- Closes a pool cleaner's valve chamber from below, admits the water and holds the flapper's stubs up.
- Datum: floor on the cleaner's axis; x forward, z up. Sizes in mm.
- Goes in from below at 71° to the floor.
- Chamber walls: roof at 23.5° and back at 73.5°, meeting at x −64.9, z 106.8; sides 46.8 apart low down; a round front of radius 36.2, leaning back 22.5° from x 40, z 19; sides and front draw in by 0.6° toward the top.
- Each side steps in by 1 on a 45° plane through x −13.8, z 49.8.
- Openings for catches: 8 × 3.6 at x 14, y ±20, z 68; and 15 × 4.4 in the back, from z 28.5 up.
- Flapper: stubs 6.6 across at x −59.1, z 100.2, reaching y ±20.8; blade up to 36.6 wide and 66 long.
- The flapper must start unaided; a 15 ball must pass.
- Up to 0.8 bar draws it inward. Owners remove it with a screwdriver. 50,000 a year.

It snaps in and out for years, so PP, moulded in the direction it enters, with a slide for the rear barb: the wall under that barb leans out by 0.75 mm, which would lock a straight draw.

Suction pulls it inward, so its 2.4 mm plate bears on the chamber's side steps, and the catches hold only its weight and rough handling. The inlet narrows upward from 46 × 32 to 44 × 30 mm and is set 3 mm off centre so that the flow favours one side and starts the flapper. With the inlet blocked at 0.8 bar, the plate is the weak place and needs a test: over the 44 mm between the steps it would bear 0.08 × 44² / 8 / (2.4² / 6) = 20 MPa even with no inlet cut in it, and PP yields near 30 MPa. The 1.8 mm side walls have the chamber's sides to lean on.

Two cheeks, 2.4 mm thick at the top and up to 3.9 mm at the plate, line the chamber's sides and end in open cradles of 3.5 mm radius under the stubs. They lie along roof and back, so the cover can barely tilt.

In front, two 1 mm barbs sit on wings freed by slits. Behind, a tongue 14 mm wide has a square 1.5 mm barb. It is 1.8 mm thick and 13 mm long, so pressing it free strains it by 1.5 × 1.8 × 1.5 / 13² = 2.4 %, which PP takes.

CAD program (CadQuery, mm):

```python
"""Inlet cover. The head is the housing round the valve chamber."""

from math import cos, radians, sin, sqrt, tan
import cadquery as cq

DRAFT, BORE_DRAFT = 1, 0.6
PLAY = 0.2  # clearance of small moulded faces
END_PLAY = 0.6
RIB_DRAFT = 0.5
SLOPE = 45
STEM_HEIGHT = 36
NECK_END = 12.4
RING_TOP = NECK_END - PLAY
HEAD_HALF = 26
HEAD_TAPER = 0.6
HEAD_WALL, LEDGE, ROOM_EDGE_R = 2.6, 1, 1
NOSE_AT, NOSE_LEAN, NOSE_BULGE = (42.5, 0, 20), 22.5, 10
APEX, ROOF_SLOPE, BACK_SLOPE = (-69, 111.4), 23.5, 73.5
CORE_SLOPE = 71  # the way in and out of the valve chamber
CATCH_X = (29, 37)
CATCH_Z = (11, 14.6)
NOSE_R = 3.5
CHEEK_T, CHEEK_REACH, CRADLE_DROP = 2.4, 49, 2.9  # the cradles hold the flapper's stubs up in the notch
COVER_TOP, COVER_T, COVER_WALL, COVER_DEEP = 19.5, 2.4, 1.8, 4
INLET, INLET_OFFSET, INLET_R = (46, 32), 3, 8  # off centre, so that the flapper starts unaided
CATCH_ANGLE, CATCH_W, CATCH_RAMP = 34, 3.4, (54.2, 56.8)  # the ramp's ends are measured up the nose
CATCH_BARB, WING_ROOT, WING_END, WING_DROP, SLIT = 1, 6, 41, 5, 1.6  # the front barbs sit on two sprung wings
HEEL_SILL, HEEL_WINDOW_H, HEEL_BARB, HEEL_W, HEEL_ARM = 28.5, 4.4, 1.5, 14, 13  # the sprung tongue that latches in the back wall


def toward(angle):
    """The unit vector in the plane of symmetry that points forward, and down by the angle."""
    return cq.Vector(cos(radians(angle)), 0, -sin(radians(angle)))


STEM = cq.Plane((0, 0, STEM_HEIGHT), toward(SLOPE - 90), toward(SLOPE) * -1)
NOSE = cq.Plane(NOSE_AT, toward(-NOSE_LEAN), toward(90 - NOSE_LEAN) * -1)
STEM_SIDE = cq.Plane(STEM.origin, STEM.xDir, (0, -1, 0))
CHAMBER_HALF_ANGLE, CHAMBER_SLOPE = (BACK_SLOPE - ROOF_SLOPE) / 2, (BACK_SLOPE + ROOF_SLOPE) / 2
NOSE_CURVE_R = (HEAD_HALF**2 + NOSE_BULGE**2) / (2 * NOSE_BULGE)
FAR = 200


def apex(inset):
    """Where the head's roof and back meet when both are set in by the inset."""
    return cq.Vector(APEX[0], 0, APEX[1]) + toward(CHAMBER_SLOPE) * (inset / sin(radians(CHAMBER_HALF_ANGLE)))


def descend(start, slope, z):
    """The point at height z on the line that runs down from the start at the slope."""
    return start + toward(slope) * ((start.z - z) / sin(radians(slope)))


PIVOT = apex(HEAD_WALL + NOSE_R + PLAY)
CRADLE = cq.Plane(PIVOT, toward(CORE_SLOPE - 90), toward(CORE_SLOPE) * -1)
HEEL_SIDE = cq.Plane(descend(apex(HEAD_WALL), BACK_SLOPE, HEEL_SILL), CRADLE.xDir, (0, -1, 0))


def shifted(plane, x, z):
    """The plane moved along its own x direction and normal."""
    return cq.Plane(plane.toWorldCoords((x, 0, z)), plane.xDir, plane.zDir)


def under_stem_plane(height):
    """All that lies below a plane across the stem's axis."""
    return cq.Workplane(shifted(STEM, 0, height)).rect(2 * FAR, 2 * FAR).extrude(-FAR)


def head_body(inset, side_inset, floor):
    """The head's wedge with its bulging nose, set in from the outer faces and cut off below at the floor."""
    tip, below = apex(inset), 40
    rear = descend(tip, BACK_SLOPE, floor)
    front = descend(tip, ROOF_SLOPE, floor)
    wedge = (
        cq.Workplane("XZ", origin=(0, HEAD_HALF + 2, 0))
        .polyline([(p.x, p.z) for p in (tip, rear, front)])
        .close()
        .extrude(2 * (HEAD_HALF + 2))
        .edges(cq.selectors.NearestToPointSelector((tip.x, 0, tip.z)))
        .fillet(NOSE_R + PLAY)
    )
    spread = below * tan(radians(HEAD_TAPER))
    r = NOSE_CURVE_R - inset + spread
    half = HEAD_HALF - side_inset + spread
    corner = sqrt(r**2 - half**2) - NOSE_CURVE_R
    nose = (
        cq.Workplane(shifted(NOSE, 0, -below))
        .moveTo(-0.75 * FAR, -half)
        .lineTo(corner, -half)
        .threePointArc((r - NOSE_CURVE_R, 0), (corner, half))
        .lineTo(-0.75 * FAR, half)
        .close()
        .extrude(FAR, taper=HEAD_TAPER)
    )
    return wedge.intersect(nose)


def head_hollow(inset, side_inset):
    """The room within the head's walls, running down to the floor."""
    return (
        head_body(inset, side_inset, 0)
        .faces("<Y or >Y")
        .edges()
        .filter(lambda e: e.Center().z > 0.6)
        .fillet(ROOM_EDGE_R)
    )


def chamber_half_width():
    """Half the valve chamber's width at the pivot."""
    return HEAD_HALF - HEAD_WALL - LEDGE - (PIVOT - NOSE.origin).dot(NOSE.zDir) * tan(radians(HEAD_TAPER))


def cheek_gap(drop):
    """Half the gap between the inlet cover's cheeks, at a distance under the pivot: they thicken toward their roots."""
    return chamber_half_width() - PLAY - CHEEK_T - drop * tan(radians(RIB_DRAFT))


def cover_parting():
    """All that lies below the lower edge of the inlet cover's walls."""
    catch = CATCH_Z[0] + END_PLAY
    below = (
        cq.Workplane(STEM_SIDE)
        .polyline([
            (-FAR, -FAR), (FAR, -FAR), (FAR, catch - WING_DROP), (CATCH_X[1] - 1.5, catch - WING_DROP),
            (CATCH_X[1] - 3, catch), (22, catch), (10, COVER_DEEP), (-FAR, COVER_DEEP),
        ])
        .close()
        .extrude(FAR, both=True)
    )
    ring = cq.Workplane("XY", origin=(0, 0, RING_TOP)).rect(2 * FAR, 2 * FAR).extrude(-FAR)
    return below.union(ring)


def heel_x(inset, z):
    """Where a face that is set in from the back wall lies at a height over the latch's sill."""
    return inset + z * tan(radians(BACK_SLOPE - CORE_SLOPE))


def heel_prism(half_width, *points):
    """A profile in the latch's frame, drawn out to both sides."""
    return cq.Workplane(HEEL_SIDE).polyline(points).close().extrude(half_width, both=True)


def cover_room():
    """The hollow under the inlet cover's plate, the inlet through it, and the slits that the wings and the tongue spring into."""
    wall = HEAD_WALL + PLAY + COVER_WALL
    low, high, give = -HEEL_ARM, HEEL_WINDOW_H, PLAY + COVER_WALL + 2 * HEEL_BARB
    inside = NOSE_CURVE_R - wall - CATCH_RAMP[0] * tan(radians(HEAD_TAPER))
    slit_ends = [
        cq.Location((0, 0, 0), (0, 0, 1), angle) * cq.Location((inside + 2, 0, 0))
        for angle in (-WING_END, WING_END)
    ]
    slit_profile = (
        cq.Sketch()
        .circle(inside + PLAY)
        .circle(inside - SLIT - PLAY, mode="s")
        .push([(FAR / 2, 0)])
        .rect(FAR, FAR, mode="i")
        .reset()
        .rect(FAR, 2 * WING_ROOT, mode="s")
        .push(slit_ends)
        .rect(8, 4)
        .reset()
        .clean()
    )
    slits = (
        cq.Workplane(shifted(NOSE, -NOSE_CURVE_R, CATCH_RAMP[0] - 3 * WING_DROP))
        .placeSketch(slit_profile)
        .extrude(30, taper=BORE_DRAFT)
    )
    inlet = (
        cq.Workplane(shifted(STEM, INLET_OFFSET, COVER_TOP - COVER_T - 0.01))
        .placeSketch(cq.Sketch().rect(*INLET).vertices().fillet(INLET_R))
        .extrude(COVER_T + 1, taper=22)
    )
    heel = heel_prism(
        HEEL_W / 2 + SLIT,
        (heel_x(PLAY + COVER_WALL, low), low), (give + 0.3, low), (give, high), (heel_x(PLAY + COVER_WALL, high), high),
    )
    return (
        head_hollow(wall, wall)
        .intersect(under_stem_plane(COVER_TOP - COVER_T))
        .union(inlet)
        .union(slits)
        .union(heel)
    )


def heel_gap():
    """The notch in the inlet cover's heel in which its tongue stands."""
    low, high, inner = -HEEL_ARM, HEEL_WINDOW_H, PLAY + COVER_WALL
    return heel_prism(
        HEEL_W / 2 + SLIT,
        (-FAR, low - FAR * tan(radians(DRAFT))), (heel_x(inner, low), low), (heel_x(inner, high), high), (-FAR, high),
    )


def cover_cheeks():
    """Two side plates that line the valve chamber, guide the cover and end in cradles for the flapper's stubs."""
    gap = (
        cq.Workplane(cq.Plane(PIVOT, (0, 1, 0), CRADLE.xDir))
        .polyline([(side * cheek_gap(drop), -drop) for side, drop in ((1, -FAR), (1, FAR), (-1, FAR), (-1, -FAR))])
        .close()
        .extrude(FAR, both=True)
    )
    cradle_side = cq.Plane(PIVOT, CRADLE.xDir, (0, -1, 0))
    above = (
        cq.Workplane(cradle_side)
        .polyline([
            (-FAR, -CRADLE_DROP), (0, -CRADLE_DROP), (0, 0), (CHEEK_REACH - 1, 0),
            (CHEEK_REACH + 1, -2 * CHEEK_REACH), (FAR, -FAR), (FAR, FAR), (-FAR, FAR),
        ])
        .close()
        .extrude(FAR, both=True)
    )
    stubs = cq.Workplane(cradle_side).circle(NOSE_R).extrude(FAR, both=True)
    return (
        head_hollow(HEAD_WALL + PLAY, HEAD_WALL + LEDGE + PLAY)
        .cut(under_stem_plane(COVER_TOP - 1))
        .cut(gap)
        .cut(above)
        .cut(stubs)
    )


def make_inlet_cover():
    inset, (low, high) = HEAD_WALL + PLAY, CATCH_RAMP
    wall = NOSE_CURVE_R - inset - low * tan(radians(HEAD_TAPER))
    root, top, inner = -HEEL_ARM - 1, HEEL_WINDOW_H - END_PLAY, PLAY + COVER_WALL
    tongue = heel_prism(
        HEEL_W / 2, (heel_x(PLAY, root), root), (heel_x(inner, root), root), (heel_x(inner, top), top), (heel_x(PLAY, top), top),
        (-HEEL_BARB, PLAY + 0.6), (-HEEL_BARB, PLAY), (heel_x(PLAY, PLAY), PLAY),
    )
    cover = head_hollow(inset, inset).intersect(under_stem_plane(COVER_TOP)).union(cover_cheeks())
    for angle in (CATCH_ANGLE, -CATCH_ANGLE):
        outward = NOSE.xDir * cos(radians(angle)) + NOSE.yDir * sin(radians(angle))
        radial = cq.Plane(NOSE.toWorldCoords((-NOSE_CURVE_R, 0, 0)), outward, outward.cross(NOSE.zDir))
        catch = (
            cq.Workplane(radial)
            .polyline([
                (wall - 1, low - 6), (wall + PLAY + CATCH_BARB, low - 6), (wall + PLAY + CATCH_BARB, low),
                (wall, high), (wall - 1, high),
            ])
            .close()
            .extrude(CATCH_W / 2, both=True)
        )
        cover = cover.union(catch)
    return cover.cut(cover_parting()).cut(cover_room()).cut(heel_gap()).union(tongue)


result = make_inlet_cover()
```
